At the left tip of a drone's wing, one rib ends the wing, holds the winglet and houses a compass of 12 × 16 × 4 mm that lies behind the winglet. From the aircraft's centre (x left, y aft, z up), the winglet seats at x 1143 with M3 screws at y 210 and 252, z 0.6, in brass inserts 6 mm long that are melted into the rib, and a thumb screw at y 232, z 16; the spar, a 7.9 mm tube with the compass lead in its 6 mm bore, ends at x 1127.5, y 230, z 1, swept 13.5°, and must be free to slide, because the skins shrink by up to 1.5 mm and grow by up to 3 mm against it. The skins leave about 10 mm inside, air pushes the winglet sideways with 4 N some 90 mm up, and 150 are built a year.

A spar, a compass and two screws share a space 10 mm high, in cavities that slant and meet, so I sinter the part in PA12. Only the spar's socket needs a true fit, and it is drilled to 8 mm afterwards.

The socket ends 3 mm beyond the spar, but the compass lies nearer. With the compass on its pocket's floor, the front edge of the spar's slanting end has 2.5 − 3.95 × sin 13.5° = 1.6 mm to go, only just more than the 1.5 mm that the skins can shrink, and a sintered floor can lie 0.3 mm out. So the compass must be glued in flush with the rib's face, 1 mm off the floor, which leaves the spar 2.6 mm. When the skins grow, the spar draws back by 3 mm and still sits in about 5 mm of the block, which is 24 mm deep there for this purpose. About 1 mm of nylon remains above and below the socket, but the bonded skins back it. The compass pocket meets the socket's end, so the lead comes straight out of the spar.

Two screws at one height hold a winglet poorly against side force. A lug, 10 mm wide and 4 mm thick, rises to the thumb screw 15.4 mm higher and takes about 23 N.

CAD program (CadQuery, mm):

```python
"""Left tip rib."""

import math
import cadquery as cq

GLUE = 0.15
SEAM = 0.1
M3_CLEAR = 3.4
SINTERED_FIT = 0.35
ROOT_X, ROOT_LE, ROOT_CHORD = 185, -116, 235
TIP_X, TIP_LE, TIP_CHORD = 1143, 190, 118
CHORD_STEPS = (0, 0, 5, 15, 30, 47, 64, 79, 90, 97, 100)
FOIL = {1: (1.1, 3.0, 4.6, 5.4, 4.8, 3.5, 1.8, 0.5, 0.1), -1: (1.1, 2.4, 3.2, 3.5, 3.4, 2.9, 2.4, 1.7, 0.6)}
SPAR_Y, SPAR_SWEEP, SPAR_RISE = 50, 13.5, 1  # at the boom; degrees; at the tip
SPARS = ((10, 7, 294, 810), (7.9, 6, 730, 1127.5))  # outside, bore, from x, to x
SPAR_SLIDE = 3                               # room at its tip: outboard of the boom it is not bonded, since the skins grow with the heat
CAMBER = 0.6  # height of the section's middle
TIP_RIB, TIP_BLOCK, TIP_SOCKET, WINGLET_SCREWS = 14, (24, 48), 8, [(y, CAMBER) for y in (210, 252)]
COMPASS, COMPASS_Y = (12, 16, 4), 231
BOOM_X = 379
KNOB_AT = (232, 16)
KNOB_LUG = (4, 10)


def fair(points, t):
    """The point at t (0 to 1) on the cubic B-spline over these control points."""
    n = len(points)
    knots = [min(max((i - 3) / (n - 3), 0), 1) for i in range(n + 4)]
    k = min(max(int(t * (n - 3)), 0), n - 4)
    run = list(points[k:k + 4])
    for r in (1, 2, 3):
        for j in range(3, r - 1, -1):
            a = (t - knots[j + k]) / (knots[j + k + 4 - r] - knots[j + k])
            run[j] = tuple(p + (q - p) * a for p, q in zip(run[j - 1], run[j]))
    return run[3]


def foil_row(le, chord, side):
    """Control points (y, z) of the upper or lower half of a section."""
    heights = (0, *(side * h * chord / 100 for h in FOIL[side]), 0)
    return [(le + chord * s / 100, z + side * SEAM) for s, z in zip(CHORD_STEPS, heights)]


def wing(u, side):
    """The left wing's section at u, from the root (0) to the tip (1)."""
    return foil_row(ROOT_LE + (TIP_LE - ROOT_LE) * u, ROOT_CHORD + (TIP_CHORD - ROOT_CHORD) * u, side)


def span_part(x):
    return (x - ROOT_X) / (TIP_X - ROOT_X)


def on_skin(points, v, side, out):
    """A point that lies `out` outside the skin's inner face; v runs from the leading edge (0) to the trailing edge (1)."""
    at = lambda v: cq.Vector(*fair(points, v))
    along = at(v + 1e-4) - at(v - 1e-4)
    return at(v) + cq.Vector(-along.y, along.x).normalized() * (side * out)


def curve(x, side, out, first, last):
    """Points and end tangents of one skin's curve at x."""
    points = wing(span_part(x), side)
    at = lambda k: on_skin(points, first + (last - first) * k / 24, side, out)
    return [at(k) for k in range(25)], [(at(k + 0.01) - at(k - 0.01)) * 50 for k in (0, 24)]


def section(x, out=-GLUE, first=0.015, last=0.94):
    """What the two skins enclose at x, less the bond line."""
    upper, upper_ends = curve(x, 1, out, first, last)
    lower, lower_ends = curve(x, -1, out, last, first)
    steps = [float(k) for k in range(25)]
    return (
        cq.Workplane("YZ", origin=(x, 0, 0))
        .spline(upper, tangents=upper_ends, parameters=steps, scale=False)
        .lineTo(lower[0].x, lower[0].y)
        .spline(lower, tangents=lower_ends, parameters=steps, scale=False)
        .close()
        .val()
    )


def on_spar(x):
    return cq.Vector(x, SPAR_Y + (x - BOOM_X) * math.tan(math.radians(SPAR_SWEEP)), SPAR_RISE * (x - BOOM_X) / (TIP_X - BOOM_X))


def make_left_tip_rib():
    """The spar slides in its socket; behind the winglet lies a compass, as far from battery and motors as the aircraft allows."""
    room = cq.Solid.makeLoft([section(TIP_X - TIP_BLOCK[0] - 6), section(TIP_X)], True)
    rib = (
        cq.Workplane("XY")
        .box(TIP_RIB, 120, 30)
        .translate((TIP_X - TIP_RIB / 2, TIP_LE + 47, 0))
        .union(cq.Workplane("XY").box(*TIP_BLOCK, 30).translate((TIP_X - TIP_BLOCK[0] / 2, COMPASS_Y - 4, 0)))
        .intersect(cq.Workplane(obj=room))
    )

    # lug for the knob
    radius = KNOB_LUG[1] / 2
    foot = 4 - KNOB_AT[1]
    lug = (
        cq.Workplane("YZ", origin=(TIP_X, *KNOB_AT))
        .moveTo(-radius, foot)
        .lineTo(radius, foot)
        .lineTo(radius, 0)
        .threePointArc((0, radius), (-radius, 0))
        .close()
        .moveTo(0, 0)
        .circle(M3_CLEAR / 2)
        .extrude(-KNOB_LUG[0])
    )

    # spar socket with its drill point
    end = on_spar(SPARS[1][3] + SPAR_SLIDE)
    outboard = on_spar(TIP_X) - on_spar(BOOM_X)
    socket = cq.Workplane(cq.Plane(origin=end, normal=outboard)).circle(TIP_SOCKET / 2).extrude(-20)
    point = cq.Solid.makeCone(TIP_SOCKET / 2, 0, TIP_SOCKET / 2 * DRILL_POINT, end, outboard)

    # winglet screws and compass
    screws = cq.Workplane("YZ", origin=(TIP_X, 0, 0)).pushPoints(WINGLET_SCREWS).circle(4 / 2).extrude(-7)
    compass = (
        cq.Workplane("YZ", origin=(TIP_X, COMPASS_Y, SPAR_RISE))
        .rect(COMPASS[1] + SINTERED_FIT, COMPASS[2] + SINTERED_FIT)
        .extrude(-(COMPASS[0] + 1))
    )
    return rib.union(lug).cut(socket).cut(cq.Workplane(obj=point)).cut(screws).cut(compass)


DRILL_POINT = 1 / math.tan(math.radians(59))

result = make_left_tip_rib()
```
